Dirty water rises through a chimney into a lift-out filter basket, and none may slip past the joint between them. The basket's underside has a rectangular groove 2.5 mm deep. Its outer wall measures 153.2 × 28.2 mm inside and its inner wall 138.8 × 15.8 mm outside. With the basket seated, the chimney's rim stands 3.4 mm below the groove's floor. The rim is 1.7 mm wide and follows the groove's path.

The seal must stay in the basket when that is lifted out, with no tools to refit it, and should push back with no more than about 10 N. Suction reaches 10 kPa, in chlorinated water. Each cleaner has two baskets, so 20,000 a year.

A light closing force and a narrow rim call for something very soft, so this is closed-cell sponge, cut from sheet on a steel-rule die.

The sheet is 5 mm thick. The rim stands 3.4 mm from the groove's floor, so it sinks in by 1.6 mm, about a third. That takes up uneven seating while the push stays low; the force is to be measured.

The ring is 154 × 29 mm outside, with a 138 × 15 mm window. Its sides are 8 and 7 mm wide for grooves of 7.2 and 6.2 mm, so it is stuffed in with 0.8 mm of squeeze and stays there without glue. Half its thickness stands out of the groove, where the rim meets sponge before it can touch the groove's walls. The outer and window corners have 3 mm radii.

The part in CadQuery (millimetres):

```python
"""Throat gasket. Soft closed-cell sponge, stuffed into the cartridge's groove; the chimney's rim sinks a third into it."""

import cadquery as cq

FLAP_CORNER = 3
GASKET = (-77, 77, 111, 140)
GASKET_HOLE = (-69, 69, 118, 133)
GASKET_T = 5


def oblong(x0, x1, y0, y1, r, height):
    return (
        cq.Workplane("XY")
        .center((x0 + x1) / 2, (y0 + y1) / 2)
        .rect(x1 - x0, y1 - y0)
        .extrude(height)
        .edges("|Z")
        .fillet(r)
    )


gasket = oblong(*GASKET, FLAP_CORNER, GASKET_T).cut(oblong(*GASKET_HOLE, FLAP_CORNER, GASKET_T))

result = gasket
```
